After a transformer's leads are soldered, each terminal's live eye needs a cover at its front and sides. Datum: top front edge of the terminal rail, on the pole's centre line; distances forward, heights up.

- Solder eye: 4.4 mm wide, from 11.0 to 15.4 mm forward, at heights -15.3 to -13.7. Its lead arrives from behind and below, out of a slot in the bobbin's flange.
- Housing above: its underside slopes from 15.3 mm forward at -7.6 to 6 mm forward at -13.
- Holding block under the housing: 5.3 mm wide, from 13.1 to 15.9 mm forward, heights -11 to -7.6. A slot in its top, open to the front, is 3.2 mm wide and 1.1 mm high and ends 13.9 mm forward.
- Neighbouring covers: 7.5 mm pitch.
- Bobbin's flange below: top at -20.2, reaching 16.5 mm forward.
- Pushed on from the front by hand, without tools or loose fasteners.
- Plastic to V0; warm cabinet.
- 70,000 a year.

Three walls are enough: a front and two sides, open behind and below for the lead. At 7.2 mm wide the cover leaves 0.3 mm to its neighbour. Walls 0.9 mm thick at the top leave 5.4 mm inside, which is 0.5 mm on each side of the eye. The front wall reaches down to -19.7, more than 4 mm below the eye and 0.5 mm above the flange, which keeps fingers out from below, and the side walls' top edges follow the housing's sloping underside.

A tenon 3 mm wide and 1 mm thick runs back from the top of the front wall into the block's slot and carries the cover. The front wall stops on the block's face. Behind the block, a ramped barb on each side wall stands in by 0.4 mm and snaps over the rear corner with 0.1 mm of play.

PA6 V0 lets the thin walls spread for that. With no floor or roof, the piece is injection moulded in a two-part mould that opens along the barbs, with 0.5° of draft.

The part in CadQuery (millimetres):

```python
"""Apron. Covers one pole's tag; it is pushed on from the front after soldering, and its barbs snap behind the keeper."""

import math

import cadquery as cq

DRAFT = 0.5
BLOCK_D = 15.3
BLOCK_FOOT = -13
BLOCK_KNEE = 6
APRON_D = 16.8
APRON_TOP = -7.6
APRON_FOOT = -19.7
APRON_SOLE = 3.3
APRON_W = 7.2
APRON_T = 0.9
KEEPER_T = 2.8
KEEPER_FOOT = -11
APRON_BARB = 0.4
APRON_PLAY = 0.1
TENON_W, TENON_L, TENON_T = 3, 2.3, 1
KEEPER_D = APRON_D - APRON_T - KEEPER_T


def drafted_box(y, wide, long, start, end, draft=DRAFT):
    """A box that narrows by the draft from the height start to the height end."""
    lean = 2 * abs(end - start) * math.tan(math.radians(draft))
    return (
        cq.Workplane("XY", origin=(0, y, start))
        .rect(wide, long)
        .workplane(offset=end - start)
        .rect(wide - lean, long - lean)
        .loft(ruled=True)
    )


def apron_tenon(play=0):
    """The apron hangs by this in its keeper."""
    return cq.Workplane("XY", origin=(0, APRON_T / 2 - APRON_D, APRON_TOP - TENON_T - play)).box(
        TENON_W + 2 * play, TENON_L + 2 * play, TENON_T + play, centered=(True, False, False)
    )


inside, barb = APRON_W / 2 - APRON_T, APRON_PLAY - KEEPER_D

cavity = drafted_box(APRON_T - APRON_D / 2, 2 * inside, APRON_D, APRON_TOP, APRON_FOOT, -DRAFT)

barb_right = (
    cq.Workplane("XY", origin=(0, 0, APRON_TOP))
    .polyline([
        (inside - APRON_BARB, barb),
        (inside + APRON_BARB, barb),
        (inside + APRON_BARB, barb + 6 * APRON_BARB),
    ])
    .close()
    .extrude(KEEPER_FOOT - APRON_TOP)
)

side = (
    cq.Workplane("YZ")
    .polyline([
        (-APRON_D, APRON_FOOT),
        (APRON_SOLE - APRON_D, APRON_FOOT),
        (-BLOCK_KNEE, BLOCK_FOOT),
        (-BLOCK_D, APRON_TOP),
        (-APRON_D, APRON_TOP),
    ])
    .close()
    .extrude(APRON_W, both=True)
)

result = (
    drafted_box(-APRON_D / 2, APRON_W, APRON_D, APRON_TOP, APRON_FOOT)
    .cut(cavity)
    .union(barb_right)
    .union(barb_right.mirror("YZ"))
    .intersect(side)
    .union(apron_tenon())
)
```
